- The part closes the back of a toy caterpillar's head and ties the head to the body.
- Datum: front seam x = 0 (rear positive), middle plane y = 0, floor z = 0.
- Face: 1.6 mm pegs, 4 mm long, at y ±14.6, z 19.4 and y ±13.6, z 49.5. Its screw boss begins at x -10, y 0, z 53.
- Antennae: 2.7 mm pivots on x 0, z 38.7, ending at y ±15.3. Their 4.7 mm stalks, from y ±3.2 and splayed 11.2°, lean back by up to 1°.
- Belly: two 2 x 8 screws rise at x 0, y ±10.4; the seats they pass end at z 9.2.
- Winding shaft: 2 mm, along y at x 4.6, z 13.8.
- Motor: its crown, x 7.5 to 10.5, top at z 35.6, must be held down.
- Body cover behind: seam at x 15.8 at z 16.5, leaning back 5°. Its tongue, y ±2.5, z 31.8 to 34, reaches forward to x 15.3. The wing pins, pressed in at y ±10.1, z 26.4 with their front ends at x 17.6, must not creep forward.
- A 90 N pull on one antenna can load one belly screw with about 90 N.
- Yearly need: 200,000.

Almost every neighbour here needs holding, so the nape is a 1.3 mm ABS shell with many ribs that all run along x, the way the mould opens. Only the two belly screw bosses lie across; one slide from below cores them.

Those bosses are 4.2 mm round and hang on brackets 2.8 mm thick, which end 0.8 mm ahead of the winding shaft. A screw reaches 6.8 mm into its boss, 5.2 mm of it behind the point, so 90 N is spread over about 2π x 5.2 = 33 mm², or nearly 3 MPa. The thread holds, but brackets no thicker than that up to the shell would be too weak. Where one joins it, just above the seam, it would be only 2.2 mm deep across y, with its middle 3.7 mm out from the screw. Taken as a plain cantilever it would bear 90 x 3.7 = 333 N mm on 2.8 x 2.2² / 6 = 2.3 mm³, or about 145 MPa, and ABS yields near 40 MPa. The screw also pulls 1.4 mm ahead of the bracket's middle, which would add to this. So each bracket has a thick root, which is filled up to the face peg's boss and keeps 0.3 mm off the belly's wall. On the knob's side the root is 4.2 mm deep, from 11.3 to 15.5 mm off the middle plane, just outside the motor's cam, and 5 mm thick, from x 0 to 5, where it passes 0.2 mm over the winding shaft. Plain pull and both offsets then make 90 / 21 + 270 / 14.7 + 225 / 17.5, or about 36 MPa. On the other side the antennae's fork swings low at y 11 to 12.2, so the root begins at y 12.6 and is 12 mm thick, from x 0 to 12. It thins toward the rear as the belly's wall closes in, and is 2.7 mm deep on average. It stays above z 13, clear of the belly's rib. That makes 90 / 32.4 + 320 / 14.6 + 540 / 64.8, or about 33 MPa. Both stay below yield, but not by much, and the sums take each root to bear over its whole thickness, so the 90 N pull must be tried on the first mouldings. Roots so thick may also leave shallow sink marks on the flanks, low down by the seam.

Two ribs stand 0.05 mm over the motor's crown. Two more flank the tongue with 0.15 mm on each side and keep the head from shifting sideways. A pair of pads faces the wing pins and stops them after about 1 mm. The face's screw sits in a 6.2 mm tower with a 4.3 mm well, open at the back for the driver. Notched ribs close the antenna pivots.

The model, in CadQuery:

```python
"""Nape."""

import math
import cadquery as cq

WALL = 1.3
DRAFT = 0.6  # on ribs, bosses and bores
SEAM_Z = 16.5  # the level seam
REVEAL = 0.2  # open width of every seam
TOP_Z = SEAM_Z + REVEAL
ROOT = 0.4  # ribs and bosses end this far under the skin
TAB_H, TAB_REACH, TAB_PLAY = 1.6, 3.4, 0.1  # ribs that reach over a seam and line the shells up
HEAD_TAB_Y, HEAD_TAB_Z = 17.4, 31.5
FAR = 60  # beyond every shell
HEAD = dict(x=0, z=40.4, front=21, rear=16.5, half=18.4, up=22.3, down=18,
            full_front=2.1, full_rear=2, full_up=2, full_down=2.5, front_tip=8, rear_tip=0)
CHEST = dict(x=0, z=SEAM_Z, front=13.5, rear=27, half=17.2, up=22.4, down=14.1,
             full_front=2, full_rear=2.5, full_up=2.4, full_down=2.7, front_tip=10, rear_tip=0)
WAIST_X, WAIST_LEAN = 15.8, 5  # the seam between nape and thorax cover
TONGUE_X = (15.3, 19)
TONGUE_Z = (31.8, 34)
CHEEK_Y, CHEEK_T = 3.65, 2  # the nape's ribs on both sides of that tongue
RIB = 1.1
PEG_PLAY = 0.2
SCREW_L = 8
PILOT_D, CLEAR_D, BOSS_D, WELL_D, TOWER_D, WELL_FLOOR = 1.6, 2.3, 4.2, 4.3, 6.2, 1.2
FOOT_SEAT_Z = 8
HEAD_SCREW_X = -10
HEAD_SCREW_Z = 53
LUG_Z, LUG_FLANGE = (FOOT_SEAT_Z + WELL_FLOOR, FOOT_SEAT_Z + SCREW_L + 0.4), (1.8, 4)  # the nape's two screw lugs, and the flanges that they hang from
BRACKET_Y, BRACKET_Z, BRACKET_T = 15.2, 11.5, 2.8
BRACKET_PLAY = 0.3  # between the brackets' roots and the belly's wall
BRACKET_ROOTS = [((0, 5), (-FAR, -11.3), (15, 18.6)), ((0, 12), (12.6, FAR), (13, 18.6))]  # x, y, z: over the winding shaft; outside the antennae's fork
FOOT_Y = 10.4
HEAD_PEGS = [(side * y, z) for y, z in ((14.6, 19.4), (13.6, 49.5)) for side in (-1, 1)]
HEAD_PEG_D, HEAD_PEG_L, HEAD_PEG_BOSS_D = 1.6, 4, 3.8
CRADLE_Y = 6.3
SEAT_PLAY = 0.05
CROWN = ((7.5, 10.5), (33.4, 35.6))
HOLD_DOWN_H = 3.4


def polar(radius, angle):
    return radius * math.cos(math.radians(angle)), radius * math.sin(math.radians(angle))


PLAY = 0.2
WING_Y = 10.1
WING_Z = 26.4
HINGE_PIN_D = 1.5
PIN_STOP_X = 15.2
NOD_Z = 38.7
STALK_ROOT_Y = 3.2
STALK_SPLAY = 11.2
SLOT_AT, SLOT_X, SLOT_W = 22.5, (-8.6, 3), 5.2  # along the stalk; its ends; its width
NOD_PIN_D, NOD_PIN_END, NOD_RIB_Y, NOD_RIB_H = 2.7, 15.3, 14.3, 7.4


def slope(angle):
    return math.tan(math.radians(angle))


def rounded(angle, fullness):
    """A point of the unit superellipse."""
    c, s = polar(1, angle)
    radius = (abs(c) ** fullness + abs(s) ** fullness) ** (-1 / fullness)
    return radius * c, radius * s


def hoop(body, inset, x, size=1, tip=0):
    """A cross section of a body, shrunk toward its tip."""
    points = []
    for angle in range(-90, 270, 10):
        above = 0 < angle < 180
        across, high = rounded(angle, body["full_up"] if above else body["full_down"])
        reach = (body["up"] if above else body["down"]) - inset
        points.append(cq.Vector(x, size * across * (body["half"] - inset), body["z"] + tip * (1 - size) + size * high * reach))
    edge = cq.Edge.makeSpline(points, periodic=True, parameters=list(range(len(points) + 1)))
    return cq.Wire.assembleEdges([edge])


def skin(body, inset=0):
    """A body's solid, lofted through its hoops; inset gives the room inside it."""
    hoops = []
    for angle in (1, 4, *range(10, 171, 10), 176, 179):
        end = "front" if angle < 90 else "rear"
        along, size = rounded(angle, body["full_" + end])
        hoops.append(hoop(body, inset, body["x"] - along * (body[end] - inset), size, body[end + "_tip"]))
    return cq.Workplane(obj=cq.Solid.makeLoft(hoops))


def skins(inset=0):
    return skin(HEAD, inset).union(skin(CHEST, inset))


def block(x=(-FAR, FAR), y=(-FAR, FAR), z=(-FAR, 2 * FAR)):
    (x0, x1), (y0, y1), (z0, z1) = x, y, z
    return cq.Workplane("XY").box(x1 - x0, y1 - y0, z1 - z0, centered=False).translate((x0, y0, z0))


def rod(start, end, d, draft=0.0):
    """A round of diameter d at start, which widens toward end by the draft."""
    start = cq.Vector(start)
    way = cq.Vector(end) - start
    if draft:
        solid = cq.Solid.makeCone(d / 2, d / 2 + way.Length * slope(draft), way.Length, start, way)
    else:
        solid = cq.Solid.makeCylinder(d / 2, way.Length, start, way)
    return cq.Workplane(obj=solid)


def upright(at, z0, z1, d, draft=0.0):
    return rod((*at, z0), (*at, z1), d, draft)


def lead_in(mouth, way, d, size=0.3):
    """The chamfer at the mouth of a bore that runs along way."""
    mouth, way = cq.Vector(mouth), cq.Vector(way)
    return rod(mouth + way * (size + 0.1), mouth - way * 0.1, d - 0.2, 45)


def rib(tip, way, width, thickness, height):
    """A drafted rib. tip: the middle of its free edge; way: toward its root; width lies along x, or along z for a rib along x."""
    way, grow = cq.Vector(way), 2 * height * slope(DRAFT)
    root = cq.Plane(origin=cq.Vector(tip) + way * height, xDir=(0, 0, 1) if way.x else (1, 0, 0), normal=way * -1)
    return cq.Workplane(root).rect(width + grow, thickness + grow).extrude(height, taper=DRAFT)


def behind_waist(gap=0):
    return block(x=(0, FAR)).rotate((0, 0, 0), (0, 1, 0), WAIST_LEAN).translate((WAIST_X + gap, 0, SEAM_Z))


def hollow():
    return skins().cut(skins(WALL))


FRONT_FEET = [(0, side * FOOT_Y) for side in (-1, 1)]
HEAD_SCREW = cq.Vector(HEAD_SCREW_X, 0, HEAD_SCREW_Z)


def antenna_slots():
    slots = cq.Workplane("XY")
    for side in (-1, 1):
        along, across = polar(1, side * STALK_SPLAY)
        way = cq.Vector(0, across, along)
        middle = cq.Vector(sum(SLOT_X) / 2, side * STALK_ROOT_Y, NOD_Z) + way * SLOT_AT
        plane = cq.Plane(origin=middle, xDir=(1, 0, 0), normal=way)
        slots = slots.union(cq.Workplane(plane).slot2D(SLOT_X[1] - SLOT_X[0], SLOT_W).extrude(5, both=True))
    return slots


def head_tabs():
    """Ribs in the nape, whose tips stand inside the face."""
    room = skin(HEAD, ROOT).intersect(block(x=(0, FAR))).union(skin(HEAD, WALL + TAB_PLAY))
    return [rib((-TAB_H, side * HEAD_TAB_Y, HEAD_TAB_Z), (1, 0, 0), RIB, 2 * TAB_REACH, 12).intersect(room) for side in (-1, 1)]


def above_rim(way):
    """What lies above the lower rim of the face (-1) or the nape (1); the rim rises a little from their seam, as draft."""
    return block(z=(0, FAR)).rotate((0, 0, 0), (0, 1, 0), -way * DRAFT).translate((0, 0, TOP_Z))


def nod_ribs(way):
    """Ribs whose notches trap the antennae's pivots, and webs that tie them to the wall."""
    ribs = [rib((0, side * NOD_RIB_Y, NOD_Z), (way, 0, 0), NOD_RIB_H, RIB, 16) for side in (-1, 1)]
    return ribs + [rib((way * 2 * REVEAL, side * (NOD_RIB_Y + 2.5), NOD_Z - NOD_RIB_H / 2 + 0.8), (way, 0, 0), RIB, 5, 15) for side in (-1, 1)]


def nod_seats():
    return rod((0, -NOD_PIN_END, NOD_Z), (0, NOD_PIN_END, NOD_Z), NOD_PIN_D + PLAY)


def head_well():
    seat = HEAD_SCREW + cq.Vector(WELL_FLOOR, 0, 0)
    return rod(seat, (HEAD["rear"], 0, HEAD_SCREW_Z), WELL_D, DRAFT).union(rod(HEAD_SCREW, seat, CLEAR_D))


def lug_pilots():
    return [upright(at, *LUG_Z, PILOT_D).union(lead_in((*at, LUG_Z[0]), (0, 0, 1), PILOT_D)) for at in FRONT_FEET]


nape = rod(HEAD_SCREW, (HEAD["rear"], 0, HEAD_SCREW_Z), TOWER_D, DRAFT)
for part in nod_ribs(1):
    nape = nape.union(part)
for at in HEAD_PEGS:
    nape = nape.union(rod((0, *at), (WAIST_X + 2, *at), HEAD_PEG_BOSS_D, DRAFT))
for side in (-1, 1):  # ribs that carry the screw lugs, hold the motor down, stop the hinge pins and flank the tongue
    nape = (
        nape
        .union(rib((0, side * BRACKET_Y, TOP_Z + 0.4), (1, 0, 0), *LUG_FLANGE, WAIST_X + 2))
        .union(rib((CROWN[0][0], side * CRADLE_Y, CROWN[1][1] + SEAT_PLAY + HOLD_DOWN_H / 2), (1, 0, 0), HOLD_DOWN_H, RIB, 10))
        .union(rib((PIN_STOP_X, side * (WING_Y + 1.5), WING_Z), (1, 0, 0), 2 * HINGE_PIN_D, 5, 4))
        .union(rib((TONGUE_X[0], side * CHEEK_Y, TONGUE_Z[1]), (1, 0, 0), 2 * (TONGUE_Z[1] - TONGUE_Z[0]), CHEEK_T, 4))
    )
nape = (
    nape
    .intersect(skins(ROOT))
    .union(hollow().intersect(block(x=(0, FAR))))
    .intersect(above_rim(1))
    .cut(behind_waist())
)
for tab in head_tabs():
    nape = nape.union(tab)

brackets = (
    cq.Workplane("YZ")
    .polyline([(FOOT_Y + 1, BRACKET_Z), (BRACKET_Y - 1.2, BRACKET_Z), (BRACKET_Y, BRACKET_Z + 2.5), (BRACKET_Y, TOP_Z + 0.5),
               (BRACKET_Y - 2.2, TOP_Z + 0.5), (FOOT_Y + 1, LUG_Z[1])])
    .close()
    .extrude(BRACKET_T)
    .mirror("XZ", union=True)
)
nape = nape.union(brackets)
for root in BRACKET_ROOTS:  # thick roots, up to the face pegs' bosses
    nape = nape.union(block(*root).intersect(skin(CHEST, WALL + BRACKET_PLAY)))
for at in FRONT_FEET:
    nape = nape.union(upright(at, *LUG_Z, BOSS_D))
for tool in [head_well(), *lug_pilots(), antenna_slots(), nod_seats()]:
    nape = nape.cut(tool)
for at in HEAD_PEGS:
    nape = (
        nape
        .cut(rod((0, *at), (HEAD_PEG_L + 0.5, *at), HEAD_PEG_D + PEG_PLAY, -DRAFT))
        .cut(lead_in((0, *at), (1, 0, 0), HEAD_PEG_D + PEG_PLAY, 0.2))
    )

result = nape
```
